- Operators of any height, often with wet gloves, slide a machine's guard door sideways by this handle.
- Two blocks on the door carry it. Their centres are 1,105 and 2,037 mm above the floor, and each is 50 mm high.
- Each block's front stands 50 mm off the door's face. It has an upright round hollow of 11 mm radius, whose axis is 54 mm off the face.
- The hand pulls or pushes with about 40 N, parallel to the door, anywhere between the blocks.
- The door travels 540 mm.
- Yearly need: 25.

One straight upright bar gives every operator a grip at a height that suits, from 1,130 to 2,012 mm above the floor.

The bar is bright mild steel of 22 mm diameter, which fills the blocks' hollows and is a comfortable grip. Bright bar is already round and smooth, so only the ends are worked: faced on the lathe and chamfered by 1.5 mm, so that they don't cut a glove. It lies 7 mm deep in each hollow, which locates it for welding; then it is painted with the door.

Between bar and door there are 54 − 11 = 43 mm for the fingers.

The free span is 882 mm. A pull of 40 N in its middle gives 40 x 882 / 4 = 8,800 N mm, or 8 MPa on a section modulus of 1,045 mm³. The bar bends by about 0.2 mm, so it feels solid without a third block.

At 988 mm long, it stands 3 mm out of the blocks at each end.

The part in CadQuery (millimetres):

```python
"""Door handle, drawn in its place on the machine: z is the height above the floor, and the door's face lies at y = -690 and looks toward -y."""

import cadquery as cq

DOOR_ARM_Z = (1105, 2037)
HANDLE_AT = (1103, -744)
HANDLE_D = 22


def inset(span, by):
    return span[0] + by, span[1] - by


bottom, top = inset(DOOR_ARM_Z, -28)

result = (
    cq.Workplane("XY", origin=(*HANDLE_AT, bottom))
    .circle(HANDLE_D / 2)
    .extrude(top - bottom)
    .edges("%CIRCLE")
    .chamfer(1.5)
)
```
